Design the upper half of a small round bell for a toy dog's collar.

Datum: the bell's widest plane.
- The lower half is a thin steel cup, ball-shaped, 16.4 mm across outside. Its edge stands 0.75 mm above the datum. The cap must hold it for good, without solder or glue.
- A loose 6 mm steel ball rattles inside and must never get out.
- The bell hangs from a split ring, 8 mm outside. Its two turns together are 0.8 x 1.24 mm in section, and it has to be threaded through the cap.
- The bell may be 20 mm across at most.
- A child may pull on it with 90 N.
- It is handled and mouthed, so no sharp edge may be open to touch and it must not rust.
- 60,000 a year.

The cap is drawn from 0.3 mm DC01 steel and nickelled against rust. It is half a ball, 17 mm across outside and 16.4 mm inside, to fit over the cup.

To hold the cup, the cap is drawn with a straight skirt, 2.2 mm long. Once ball and cup are in, the skirt is rolled inward round the cup. Its mouth closes from 16.4 to 2 x √(8.2² - 2.2²) = 15.8 mm, so the cup can't come out, and the cut edge lies flat against it.

A soldered loop would be one more piece to pull off. Two 2 mm holes in the crown take the ring directly. They pass its 1.5 mm diagonal but not the 6 mm ball. Their centres are 4.6 mm apart, which leaves a 2.6 mm bridge. A 90 N pull shears it along two lines with 90 / (2 x 2.6 x 0.3) = 58 MPa. The rolled rim's hold is to be tested.

CAD program (FreeCAD, mm):

```python
"""Bell cap. Its rim is rolled in over the cup."""

import FreeCAD as App
import Part
from FreeCAD import Vector

BELL_D = 17
BELL_T = 0.3
BELL_LAP = 2.2
RING_HOLE, RING_SPAN = 2, 2.3  # the split ring's two holes: their width, and how far each lies from the middle

BELL_R = BELL_D / 2 - BELL_T  # outside of the cup, inside of the cap

block = Part.makeBox(2 * BELL_D, 2 * BELL_D, BELL_LAP + BELL_D, Vector(-BELL_D, -BELL_D, -BELL_LAP))
cap = Part.makeSphere(BELL_R + BELL_T).common(block)
cap = cap.cut(Part.makeSphere(BELL_R))
for x in (-RING_SPAN, RING_SPAN):
    cap = cap.cut(Part.makeCylinder(RING_HOLE / 2, BELL_D, Vector(x, 0, 0)))

result = cap
Part.show(result)
```
